- Front cover of a robot's lower leg. It is seen first and knocked first, and comes off for service.
- Datum: the knee axis, mid-width; y to the rear, z up.
- The frame inside offers an M3 thread in each flank at x ±15, y -10, z -88, and a locating hole of 6.3 mm, 8 deep, in its front face at y -20, z -262.
- Knee covers turn above it on a radius of 58 mm about the datum, through 130°.
- Two calf covers close the rear from z -94 down; seams should look even, near 0.8 mm.
- A 6 mm cable crosses in front of the frame with its centre at y -31, z -148.
- The ankle turns at z -375 and must stay free.
- No load but handling and bumps. Painted; 100 a year.

I want no screw heads on the front face, so the cover is screwed from the sides at the top and snaps on at the bottom. A slit socket in the lower post presses over a 6 mm ball on the frame, and two M3 screws go in from the flanks through 10 mm posts that reach in to the frame. Such posts lie across a mould's opening. Powder printing in PA12 makes them at no extra cost, and at this volume there is no tool to pay for.

The wall is 2 mm. Inside, the front stays about 6 mm clear of the crossing cable. The upper edge is cut on a radius of 58.8 mm about the knee, which leaves 0.8 mm to the turning covers. That cut alone would meet the sloping front in a feather edge, so an arch trims it back to a land. On the flanks the seam to the calf covers is cut from the side, for the same reason. The cover ends at z -340, above the ankle.

The snap is there because both screws lie on one line. A plain peg in the frame's front hole slides out forwards, so only friction at the posts would keep the cover from swinging out about the screws. With 300 N in each screw, a friction of 0.2 and a mean radius of 3.6 mm that is 2 x 300 x 0.2 x 3.6 = 430 N mm, or 2.5 N at the peg, 174 mm below: handling would pull it open.

The socket has four fingers, 5.6 mm long and 1.9 mm thick, with a 5.5 mm lip behind the ball. To let the ball pass, each bends 0.25 mm. Its inner corners lie 1.3 mm from its neutral line, so the strain is 3 x 1.3 x 0.25 / 5.6² = 3%. PA12 bears that along its layers but less surely across them, so the cover is printed with y in the layers. The pull is greatest at a bend of 0.2 mm. With 1700 MPa and 2.8 mm4 each finger then presses with 3 x 1700 x 2.8 x 0.2 / 5.6³ = 16 N, of which the ball's slope and friction make 0.4 into pull: 4 x 16 x 0.4 = 26 N. The wall at the fingers' roots gives too, so I count on two thirds of it, 17 N, seven times what friction alone holds. Printing can miss the lip's 5.5 mm by 0.2 mm: at 5.7 mm about half of that pull is left, 9 N, and at 5.3 mm the strain is 4%. So the first cover is tried on its ball, and the lip corrected. With the screws out, a hand still pulls the cover off. A stop in the socket rests on the ball and takes the knocks.

I ask the frame's designer for an M4 thread, 8 mm deep, in place of the locating hole, and for a ball stud in it, set in thread locker. The centre of its 6 mm ball stands 4.5 mm in front of the frame, and its collar is at most 2 mm high, since the socket's mouth is 2.5 mm from the frame. No cover is made before the frame has both: over the plain hole the socket grips nothing.

The part in build123d (millimetres):

```python
"""Shin cover."""

import math
from functools import cache
from build123d import *

X = Vector(1, 0, 0)
Y = Vector(0, 1, 0)
ON_BASE = (Align.CENTER, Align.CENTER, Align.MIN)
WALL = 2  # covers
SEAM = 0.8
CLEAR = {2: 2.4, 2.5: 2.9, 3: 3.4, 4: 4.5, 5: 5.5}
POST, WELL, POST_FLOOR = 10, 6.4, 2.5  # screw posts of the covers
CALF_TOP = (24, 30, -112)
BALL_SLEEVE = 18
SHANK_SKIN = ((-15, 56, -53, 20, (2.5, 3.4)), (-60, 57, -50, 25, (2.4, 3.4)), (-100, 59, -46, 43, (2.3, 3.6), 5), (-145, 59, -42, 59, (2.1, 4), 12),
              (-200, 57, -37, 62, (1.9, 4), 18), (-235, 54, -34, 60, (1.9, 4), 19), (-262, 42, -31, 58, (2, 4), 14), (-285, 35, -28, 56, (2.4, 4.4), 8),
              (-315, 34, -26, 55, (3, 4.6), 4), (-346, 33, -24, 55, (3.4, 4.6), 2))
SHIN_EDGE = [(70, 0), (70, -94), (57, -96), (34, -220, 200), (26, -285, 200), (22, -340, 10)]
SHIN_FLANK = [(10, -95), (-13, -95), (-19, -116, 80), (-21.5, -155), (10, -155)]  # the same seam, from the side
SHIN_ARCH = (-28.5, 64)  # top and radius of the land on the shin cover's upper edge
KNEE_RADIUS = 58


def polar(radius, degrees):
    return radius * math.cos(math.radians(degrees)), radius * math.sin(math.radians(degrees))


def symmetric(half):
    """A whole outline from its half at +x."""
    return [*half, *[(-p[0], *p[1:]) for p in reversed(half) if p[0]]]


def facing(point, way, across=None):
    """A place at the point, with its z along the way."""
    return Plane(origin=point, x_dir=across, z_dir=way).location


def outline(plane, corners):
    """A polygon; a third number rounds that corner."""
    with BuildSketch(plane) as sketch:
        with BuildLine():
            Polyline(*[c[:2] for c in corners], close=True)
        make_face()
        for u, v, radius in (c for c in corners if len(c) > 2):
            fillet(sketch.vertices().sort_by_distance((u, v, 0))[0], radius)
    face = sketch.sketch.face()
    return face if face.normal_at().dot(plane.z_dir) > 0 else -face


def half_section(corners):
    """The section of a turned piece from (diameter, z); a third number chamfers that corner."""
    plain, points = [Vector(c[0] / 2, c[1]) for c in corners], []
    for k, corner in enumerate(corners):
        near = (plain[k - 1], plain[(k + 1) % len(plain)])
        points += [plain[k] + (p - plain[k]).normalized() * corner[2] for p in near] if len(corner) > 2 else [plain[k]]
    return outline(Plane.XZ, [(p.X, p.Y) for p in points])


def posts(points, way, d, height, mode=Mode.ADD):
    with Locations(*[facing(p, way) for p in points]):
        Cylinder(d / 2, height, align=ON_BASE, mode=mode)


def holes(points, way, d, depth):
    posts(points, way, d, depth, Mode.SUBTRACT)


def block(x0, x1, y0, y1, z0, z1, mode=Mode.ADD):
    with Locations(((x0 + x1) / 2, (y0 + y1) / 2, (z0 + z1) / 2)):
        Box(abs(x1 - x0), abs(y1 - y0), abs(z1 - z0), mode=mode)


def evened(rows, count):
    """Rows at even steps, on curves that pass through the given ones and never overshoot them."""
    flat = [(*r[:4], *(r[4] if isinstance(r[4], tuple) else (r[4], r[4])), r[5] if len(r) > 5 else 0) for r in rows]
    steps = [math.hypot(b[0] - a[0], max(abs(v - u) for u, v in zip(a[1:4], b[1:4]))) for a, b in zip(flat, flat[1:])]
    rates = [[(v - u) / h for u, v in zip(a, b)] for a, b, h in zip(flat, flat[1:], steps)]
    slopes = [rates[0], *([2 * p * q / (p + q) if p * q > 0 else 0 for p, q in zip(a, b)] for a, b in zip(rates, rates[1:])), rates[-1]]
    out = []
    for i in range(count):
        s, k = i * sum(steps) / (count - 1), 0
        while k < len(steps) - 1 and s > steps[k]:
            s, k = s - steps[k], k + 1
        t, h = s / steps[k], steps[k]
        out.append([(1 + 2 * t) * (1 - t) ** 2 * a + t * (1 - t) ** 2 * h * p + t * t * (3 - 2 * t) * b + t * t * (t - 1) * h * q
                    for a, b, p, q in zip(flat[k], flat[k + 1], slopes[k], slopes[k + 1])])
    return out


def girth(z, half, front, back, n_front, n_back, mid):
    points, count = [], 28
    for k in range(count):
        u, v = polar(1, 90 + 360 * k / count)
        n = n_back if v > 0 else n_front
        r = (abs(u) ** n + abs(v) ** n) ** (-1 / n)
        points.append(Vector(half * r * u, mid + (back - mid if v > 0 else mid - front) * r * v, z))
    return Wire([Edge.make_spline(points, periodic=True, parameters=list(range(count + 1)))])


@cache
def skin(rows, wall=0):
    """The smooth solid through the rows, or with a wall the room inside it. Wide ends stay open."""
    rows = evened(sorted(rows), 2 * len(rows))
    sections = []
    for k, (z, half, front, back, *rest) in enumerate(rows):
        a, b = rows[max(k - 1, 0)], rows[min(k + 1, len(rows) - 1)]
        flares = [math.atan2(way * (b[i] - a[i]), b[0] - a[0]) for i, way in ((1, 1), (2, -1), (3, 1))]
        lift = wall * math.sin(sum(flares) / 3)
        if wall and k in (0, len(rows) - 1) and half > 20:
            lift = 0.5 if k else -0.5
        side, ahead, behind = (min(max((wall - lift * math.sin(f)) / math.cos(f), 0), 2 * wall) for f in flares)
        sections.append(girth(z + lift, half - side, front + ahead, back - behind, *rest))
    return Solid.make_loft(sections)


@cache
def well():
    with BuildPart() as bore:
        revolve(half_section([(0, 0), (CLEAR[3], 0), (CLEAR[3], POST_FLOOR), (WELL, POST_FLOOR), (WELL, 90), (0, 90)]), Axis.Z)
    return bore.part


def wells(fixings):
    if fixings:
        add([facing(seat, way) * well() for seat, way in fixings], mode=Mode.SUBTRACT)


def stubs(fixings):
    """Cut from the room of a cover, these leave its posts standing."""
    if fixings:
        with Locations(*[facing(seat, way) for seat, way in fixings]):
            Cylinder(POST / 2, 90, align=ON_BASE, mode=Mode.SUBTRACT)


def room_of(rows, fixings):
    with BuildPart() as room:
        add(skin(rows, WALL))
        stubs(fixings)
    return room.part


def shell(rows, fixings=(), bosses=()):
    """A hollow skin. Each fixing (seat on the frame, way out) is a post with a screw well; a boss is a plain post."""
    with BuildPart() as cover:
        add(skin(rows))
        add(room_of(rows, [*fixings, *bosses]), mode=Mode.SUBTRACT)
        wells(fixings)
    return cover.part


def sideways(x, places):
    return [((side * x, y, z), X * side) for y, z in places for side in (1, -1)]


def grown(sketch, by):
    return Face(sketch.outer_wire().offset_2d(by)) if by else sketch


BEAM = CALF_TOP[0] - BALL_SLEEVE / 2
SHIN_FIXINGS, CALF_FIXINGS = sideways(BEAM, [(-10, -88)]), sideways(BEAM, [(-3, -226), (-3, -292)])
SHIN_SOCKET = (0, -22.5, -262)  # mouth of the lower post, 2.5 in front of the frame; the ball's centre lies 2 further in


@cache
def shank_shell(shin):
    with BuildPart() as cover:
        add(shell(SHANK_SKIN, SHIN_FIXINGS, [(SHIN_SOCKET, -Y)]) if shin else shell(SHANK_SKIN, CALF_FIXINGS))
        holes([(-80, 0, 0)], X, 2 * (KNEE_RADIUS + SEAM), 160)
    return cover.part


def shin_field(gap):
    with BuildPart() as field:
        extrude(grown(outline(Plane.XZ.offset(-4 - gap), symmetric(SHIN_EDGE)), gap), 90, dir=-Y)
        block(-80, 80, gap - 9, 20, -400, -215, Mode.SUBTRACT)
        extrude(grown(outline(Plane.YZ, SHIN_FLANK), -gap), 80, both=True, mode=Mode.SUBTRACT)  # squares the edges of both covers
        for side in (1, -1):
            block(side * 45, side * 66, 0, 60, -93, -10)
    return field.part


def snap_socket():
    """Cut from the lower post, whose mouth is z = 0, this leaves four fingers with a lip behind the frame's 6 mm ball, and a stop before it."""
    lip, bore, stop, depth, slit, rim = 5.5, 6.2, 5.1, 6.3, 1.5, POST / 2 + 0.1
    with BuildPart() as cut:
        revolve(half_section([(0, -1), (lip, -1), (lip, 0.7), (bore, 0.7), (bore, depth), (3, depth), (3, stop), (0, stop)]), Axis.Z)
        for side in (1, -1):
            block(side * 2, side * rim, -slit / 2, slit / 2, -1, depth)
            block(-slit / 2, slit / 2, side * 2, side * rim, -1, depth)
    return cut.part


top, radius = SHIN_ARCH
with BuildPart() as cover:
    add(shank_shell(shin=True))
    add(shin_field(-SEAM / 2), mode=Mode.INTERSECT)
    with BuildSketch(Plane.XZ.offset(30)), Locations((0, top - radius)):
        Circle(radius + 5)
        Circle(radius, mode=Mode.SUBTRACT)
        split(bisect_by=Plane.XZ.offset(radius - top), keep=Keep.BOTTOM)
    extrude(amount=30, mode=Mode.SUBTRACT)
    add(facing(SHIN_SOCKET, -Y) * snap_socket(), mode=Mode.SUBTRACT)  # print with y in the layers, for the fingers bend

result = cover.part
```
